Closes the solution tank of a bubble toy for good, connects its three tubes and hangs it in the body. Heights are from the floor, x from the tail, y from the centre plane to the left.

- Tank: clear ABS, x 82 to 125.2 and y ±20.5 outside, walls 1.3 mm. Corner radii are 5 mm behind and 9 in front. A ridge 0.3 mm high runs round the rim and melts as the lid is joined. The rim ends at 96.3 once joined; the floor inside is at 61.1.
- Body: four round sockets, 5.4 mm across, centred at height 97.4, x 91 and 116. They open 21.2 mm from the centre plane on each side; the shallowest ends at 26.6.
- Silicone tubes from above, outside × bore: filler 9 × 5 at (86.5, 0); pump 3.5 × 2 at (88, 11); air 5 × 3 at (96.5, -12).
- The pump must empty the tank to about 2 mm.
- Full tank 70 g; allow 100 g of shock in a fall.
- No leaks. 100,000 a year.

"For good" and "no leaks" point to a weld, so the lid is of the same clear ABS as the tank and is joined ultrasonically. A lip 1.5 mm deep fits 0.05 mm inside the walls and centres it. The flange overlaps the tank by 0.6 mm all round.

Each tube is pushed on a coned spigot 5 mm long and 0.9 mm larger than its bore, so the silicone grips by its own stretch.

Under the pump's spigot a dip pipe reaches down to 62.1, 1 mm above the floor. It tapers outside from 6 to 5.3 mm, and its bore widens downward from 2.9 to 3.6, so both draw from the mould.

Four flat tongues, 4.6 × 2.2 mm, go into the body's sockets. Their diagonal of 5.1 mm fits the 5.4 mm hole, and their ends taper for closing the shells. A fall gives 0.07 kg × 981 m/s² = 69 N. Even on two tongues that is 35 / 10 = 3.5 MPa in shear. Bending asks more: at worst the socket bears where the taper begins, 3.85 mm out from the flange, and with a section modulus of 4.6 × 2.2² / 6 = 3.71 mm³ that gives 35 × 3.85 / 3.71 = 36 MPa. Clear ABS yields at some 40 MPa, so two tongues hold with little to spare; on all four it is 18 MPa.

The top is thinned to 1.3 mm inside the lip.

CAD program (build123d, mm):

```python
"""Tank lid."""

import math
from build123d import *

CASE_WALL = 1.3
FEED_TUBE, FILLER_TUBE, VENT_TUBE, HOSE_GRIP, SPIGOT_LENGTH = (3.5, 2), (9, 5), (5, 3), 0.9, 5  # outside and bore; the filler's thick wall keeps it open in its bend
TANK, TANK_FOOT, TANK_TOP = ((82, -20.5, 5), (125.2, -20.5, 9), (125.2, 20.5, 9), (82, 20.5, 5)), 59.8, 96.3
TANK_TONGUES, TANK_SOCKET, FILLER, SUCTION, VENT = (91, 116), 21.2, (86.5, 0), (88, 11), (96.5, -12)
TONGUE_W = 4.6
TONGUE_T = 2.2


def polar(r, angle, at=(0, 0)):
    return (at[0] + r * math.cos(math.radians(angle)), at[1] + r * math.sin(math.radians(angle)))


def bearing(a, b):
    return math.degrees(math.atan2(b[1] - a[1], b[0] - a[0]))


def joined(runs):
    """A closed wire from corners, each one point or the three points of an arc."""
    edges = []
    for run, after in zip(runs, runs[1:] + runs[:1]):
        edges += [Edge.make_three_point_arc(*run)] if len(run) == 3 else []
        edges.append(Edge.make_line(run[-1], after[0]))
    return Wire(edges)


def corners(points):
    """An outline through corners (x, y, radius), anticlockwise; called with a size, it grows by that much."""
    def outline(grow=0):
        runs = []
        for i, p in enumerate(points):
            come, go = bearing(points[i - 1], p), bearing(p, points[(i + 1) % len(points)])
            turn = (go - come + 180) % 360 - 180
            out, slant, way = come + turn / 2 - 90, math.cos(math.radians(turn / 2)), math.copysign(1, turn)
            tip = polar(grow / slant, out, p)
            if len(p) == 2:
                runs.append([tip])
                continue
            r = way * max(p[2] + way * grow, 0.1)
            centre = polar(-r / slant, out, tip)
            runs.append([polar(r, a, centre) for a in (come - 90, out, go - 90)])
        return joined(runs)
    return outline


def slab(outline, z0, z1, draft=0.6, grow=0):
    """The outline raised from z0 to z1, narrowing by its draft."""
    if not draft:
        return Solid.extrude(Face(Pos(0, 0, z0) * outline(grow)), (0, 0, z1 - z0))
    return Solid.make_loft([Pos(0, 0, z0) * outline(grow), Pos(0, 0, z1) * outline(grow - abs(z1 - z0) * math.tan(math.radians(draft)))], ruled=True)


def peg(at, d, z0, z1, draft=0.6):
    """A round boss or hole of diameter d at z0, narrowing to z1."""
    base, height = Plane(origin=(*at[:2], z0), x_dir=(1, 0, 0), z_dir=(0, 0, z1 - z0)), abs(z1 - z0)
    return Solid.make_cone(d / 2, d / 2 - height * math.tan(math.radians(draft)), height, base) if draft else Solid.make_cylinder(d / 2, height, base)


def nosed(at, d, z0, z1, nose, slope=45, draft=0.6):
    """A peg with a coned end."""
    neck = z1 - math.copysign(nose, z1 - z0)
    return peg(at, d, z0, neck, draft) + peg(at, d - 2 * abs(neck - z0) * math.tan(math.radians(draft)), neck, z1, slope)


def tongue(length, z0, width=TONGUE_W):
    """A flat tongue with a tapered end, from x = -3 to its tip; it goes into a round socket of a shell."""
    half, neck, tip = width / 2, 0.75 * length, width / 2 - length / 6
    return slab(corners(((-3, -half), (neck, -half), (length, -tip), (length, tip), (neck, half), (-3, half))), z0, z0 + TONGUE_T, 0)


def spigot(at, size, root, way):
    """The coned spigot that a hose of that size is pushed on, and the hole to cut through it and the wall behind it."""
    d, tip = size[1] + HOSE_GRIP, root + way * SPIGOT_LENGTH
    return nosed(at, d, root, tip, 0.8, 15, 0.5), peg(at, d - 1.95, tip, root - 2.2 * way, 0.55)


top, dip = TANK_TOP + TONGUE_T, TANK_FOOT + CASE_WALL + 1
spigots, ports = zip(*(spigot(at, size, top, 1) for at, size in ((FILLER, FILLER_TUBE), (SUCTION, FEED_TUBE), (VENT, VENT_TUBE))))
with BuildPart() as lid:
    add([slab(corners(TANK), TANK_TOP, top, 0, 0.6), *(Pos(x, way * TANK_SOCKET) * Rot(0, 0, way * 90) * tongue(5, TANK_TOP) for x in TANK_TONGUES for way in (1, -1))])
    add(slab(corners(TANK), TANK_TOP, TANK_TOP - 1.5, 3, -CASE_WALL - 0.05))  # tongue of the weld
    add(slab(corners(TANK), TANK_TOP - 2, top - CASE_WALL, 1, -CASE_WALL - 1.1), mode=Mode.SUBTRACT)
    add([*spigots, peg(SUCTION, 6, top - CASE_WALL, dip, 0.55)])  # the pump draws from the floor through a dip pipe
    add([*ports, peg(SUCTION, 3.6, dip, top - CASE_WALL, 0.55)], mode=Mode.SUBTRACT)

result = lid.part
```
